- A click stops a clock's winding ratchet from running back. This spring drops it into each tooth.
- Datum: the winding arbor's axis on the back plate, x across, y up. The plate is 2 mm brass and may be drilled.
- The click pivots at (-10, 11). It is 2 mm thick and lies 0.1 mm off the plate. Its straight back stands at x = -13.5 from y = 1 to 11.
- At y = 5 each passing tooth pushes the back 1.2 mm outward.
- The push on the click at rest should be about 0.5 N.
- Free plate: from x = -37 to the click, and y = 3 to 45. An oil hole at (-14.5, 39.1) must stay open for 1.5 mm round it.
- Sixteen teeth pass per turn, some five turns a week, for decades.
- 400 a year.

The free plate is tall, so I use a long straight blade. It is 0.8 mm square and stands at x = -19, with 29 mm between its tip and its foot. The rate is 3 x 205,000 x 0.034 / 29³ = 0.86 N/mm.

A rounded pad at the tip reaches 0.7 mm past the click's back, so the blade presses with 0.6 N at rest. At full lift it bends 1.9 mm and pushes with 1.6 N. The stress where the root fillet begins is about 520 MPa, which calls for hardened and tempered spring steel. The 2 mm fillets keep the root from being a sharp corner.

The foot is a 6 mm wide slot shape with two holes 12 mm apart, one for an M2 screw and one for a 2.5 mm steady pin, so the blade can't turn about its screw. It leaves the oil hole open. The profile is cut by laser from 0.8 mm sheet, and the holes are drilled and reamed. Tumbling takes off the burrs, and the finish is black.

CAD program (CadQuery, mm):

```python
"""Click spring."""

import cadquery as cq

RUN = 0.04
CLICK_PIVOT = (-10, 11)
CLICK_BOSS_R = 3.5
CLICK_BACK = CLICK_PIVOT[0] - CLICK_BOSS_R
BLADE_T, BLADE_W, BLADE_X, BLADE_TIP, BLADE_PRELOAD, BLADE_FILLET = 0.8, 0.8, -19, 5, 0.7, 2  # 520 MPa at most
BLADE_FOOT_W, BLADE_SCREW, STEADY_PIN, STEADY_D = 6, (BLADE_X, 37), (BLADE_X - 12, 37), 2.5
BLADE_HOLES = [(*BLADE_SCREW, 2.1), (*STEADY_PIN, STEADY_D + RUN)]

blade = cq.Workplane("XY", origin=(BLADE_X, BLADE_TIP, 0)).box(
    BLADE_W, BLADE_SCREW[1] - BLADE_TIP, BLADE_T, centered=(True, False, False)
)
foot = (
    cq.Workplane("XY")
    .center((BLADE_X + STEADY_PIN[0]) / 2, BLADE_SCREW[1])
    .slot2D(BLADE_SCREW[0] - STEADY_PIN[0] + BLADE_FOOT_W, BLADE_FOOT_W)
    .extrude(BLADE_T)
)
tip = (
    cq.Workplane("XY")
    .center((BLADE_X + CLICK_BACK) / 2, BLADE_TIP)
    .slot2D(CLICK_BACK - BLADE_X + 2 * BLADE_PRELOAD, 1.4)
    .extrude(BLADE_T)
)

spring = (
    blade.union(foot)
    .edges("|Z")
    .edges(
        cq.selectors.BoxSelector(
            (BLADE_X - BLADE_W, BLADE_TIP + 1, 0),
            (BLADE_X + BLADE_W, BLADE_SCREW[1], BLADE_T),
        )
    )
    .fillet(BLADE_FILLET)
    .union(tip)
)
for x, y, d in BLADE_HOLES:
    spring = spring.cut(cq.Workplane("XY").center(x, y).circle(d / 2).extrude(BLADE_T))

result = spring
```
